A tethered firefighting drone needs the top plate of its body, which ties six arms together and carries batteries and avionics in wet outdoor air; 60 a year. From the centre, X forward, arm blocks stand at 30° and every 60° on, each with M6 threads at radii 200 and 230 mm, 21 mm to either side, and push with up to 5.3 kN; between them, 2 mm walls with outer faces 222 mm out have 20 mm tabs at ±62 mm, and four M5 pillars stand at (±85, ±163). On top go two strapped 4.9 kg packs, 214 x 112 mm, at Y ±102, with M4 tray screws at X ±93; M3 dampers at (±47, ±22); a radio, M3 at X -175 and -125, Y ±37; a receiver, M3 at X 122 and 154, Y -84; and a board on standoffs at X 123 and 177, Y ±57, while leads pass to the bay below, where bus-bar screws lie at X ±30.

Nearly everything here is a hole pattern in one plane, so I laser-cut the plate from 3 mm 6061-T6 and anodise it. An arm's 5.3 kN spreads over four M6 screws; if they bore on the hole edges, that would be 1.3 kN on 6 x 3 mm, or 73 MPa. The outline is a hexagon 450 mm over its flats, with the corners cut off at 243 mm where the arms leave.

The wall tabs sit in slots of 2.3 x 20.6 mm, which leave 2.8 mm of metal outside them. Each pack gets four slots of 31 x 4 mm for two straps, close against its long sides. Leads come up through long windows with round ends, which take an edge trim without corners: two of 26 x 80 mm, two of 16 x 112 mm near front and rear, and two of 22 x 44 mm for the battery leads. Holes of 12 mm over the bus-bar screws let a key through once the equipment above is off.

The model, in CadQuery:

```python
"""Upper deck."""

import math

import cadquery as cq

ARM_ANGLES = (30, 90, 150, 210, 270, 330)
CLEAR = {3: 3.4, 4: 4.5, 5: 5.5, 6: 6.6}  # clearance holes, ISO 273 medium
CLINCH_HOLE = {4: 5.4, 6: 8.7}
DECK_T = 3
DECK_FLAT = 225
DECK_CORNER = 243
PANEL_T = 2
PANEL_OUT = 222
PANEL_PLAY = 0.3
TAB_W, TAB_AT = 20, 62  # tabs of the panels in slots of the decks
BLOCK_BOLTS = [(x, y) for x in (-43, -13) for y in (-21, 21)]
LEG_D = 25
RAIL_Y = 180
CLAMP_X = 85
LEG_CLAMP = (LEG_D, 17, 17)
CONVERTER_YS = (-70, 0, 70)
BUS_X = 30
BUS_TAPS = {"inner": 20, "middle": 46, "side": 93}
ACCESS_D = 12
CONTACTOR_AT = (-18, 130)
BATTERY = (214, 112, 130)
BATTERY_Y = 102
BATTERY_LEAD_X = -125
STRAP_X = 60
STRAP_W = 25
STRAP_T = 1.5
DAMPER_AT = (47, 22)
RADIO_X = -150
RADIO_SCREWS = [(x, y) for x in (-25, 25) for y in (-37, 37)]
RECEIVER_AT = (138, -84)
RECEIVER_SCREWS = [(-16, 0), (16, 0)]
BOARD_X = 150
BOARD_SCREWS = [(x, y) for x in (-27, 27) for y in (-57, 57)]
WINDOWS = {"Wide": (26, 80, [(88, 0), (-88, 0)]), "Narrow": (16, 112, [(202, 0), (-202, 0)]),
           "Short": (22, 44, [(BATTERY_LEAD_X, s * CONTACTOR_AT[1]) for s in (1, -1)])}
STOP_HOLE, FIBRE_HOLE, BUSHING_D = (131, -123), (-150, 62), 16


def hexagon(flat, corner, radius):
    """The outline of the body: a flat toward +X, corners cut off at the arms."""
    over_corners = 2 / math.cos(math.radians(30))
    corners = cq.Workplane("XY").polygon(6, corner * over_corners).extrude(DECK_T)
    return (
        cq.Workplane("XY")
        .transformed(rotate=(0, 0, 30))
        .polygon(6, flat * over_corners)
        .extrude(DECK_T)
        .intersect(corners)
        .edges("|Z")
        .fillet(radius)
    )


def deck_outline():
    deck = cq.Workplane(obj=hexagon(DECK_FLAT, DECK_CORNER, 6).val())
    for angle in ARM_ANGLES:
        bolts = (
            cq.Workplane("XY")
            .transformed(rotate=(0, 0, angle))
            .pushPoints([(DECK_CORNER + x, y) for x, y in BLOCK_BOLTS])
            .circle(CLEAR[6] / 2)
            .extrude(DECK_T)
        )
        tabs = (
            cq.Workplane("XY")
            .transformed(rotate=(0, 0, angle - ARM_ANGLES[0]))
            .pushPoints([(PANEL_OUT - PANEL_T / 2, y) for y in (-TAB_AT, TAB_AT)])
            .rect(PANEL_T + PANEL_PLAY, TAB_W + 2 * PANEL_PLAY)
            .extrude(DECK_T)
        )
        deck = deck.cut(bolts).cut(tabs)
    return deck


PILLARS = [(x, s * (RAIL_Y - LEG_CLAMP[1])) for s in (1, -1) for x in (-CLAMP_X, CLAMP_X)]
DAMPERS = [(s * DAMPER_AT[0], t * DAMPER_AT[1]) for s in (1, -1) for t in (1, -1)]
BUS_TAP_YS, BUS_END_YS = [s * y for y in BUS_TAPS.values() for s in (1, -1)], (CONTACTOR_AT[1], -CONTACTOR_AT[1])
BUS_SCREWS = [(x, y) for x in (BUS_X, -BUS_X) for y in (*CONVERTER_YS, *BUS_TAP_YS, *BUS_END_YS)]
CRADLE_SCREWS = [(-BATTERY[0] / 2 + 14, 0), (BATTERY[0] / 2 - 14, 0)]
UNIT_SCREWS = [(RADIO_X + x, y) for x, y in RADIO_SCREWS] + [(RECEIVER_AT[0] + x, RECEIVER_AT[1] + y) for x, y in RECEIVER_SCREWS]

deck = deck_outline()
for wide, long, places in WINDOWS.values():
    deck = deck.pushPoints(places).slot2D(long, wide, 90).cutBlind(DECK_T)
deck = deck.pushPoints([(0, 0)]).circle(16).cutBlind(DECK_T)
for battery_y in (BATTERY_Y, -BATTERY_Y):
    straps = [(x, battery_y + s * (BATTERY[1] + STRAP_T) / 2) for x in (-STRAP_X, STRAP_X) for s in (1, -1)]
    deck = deck.pushPoints(straps).slot2D(STRAP_W + 6, 4).cutBlind(DECK_T)
    deck = (
        deck.pushPoints([(x, battery_y + y) for x, y in CRADLE_SCREWS])
        .circle(CLINCH_HOLE[4] / 2)
        .cutBlind(DECK_T)
    )
for d, places in ((CLEAR[5], PILLARS), (BUSHING_D, [STOP_HOLE, FIBRE_HOLE]), (CLEAR[3], DAMPERS + UNIT_SCREWS),
                  (4.2, [(BOARD_X + x, y) for x, y in BOARD_SCREWS]), (ACCESS_D, BUS_SCREWS)):
    deck = deck.pushPoints(places).circle(d / 2).cutBlind(DECK_T)

result = deck
```
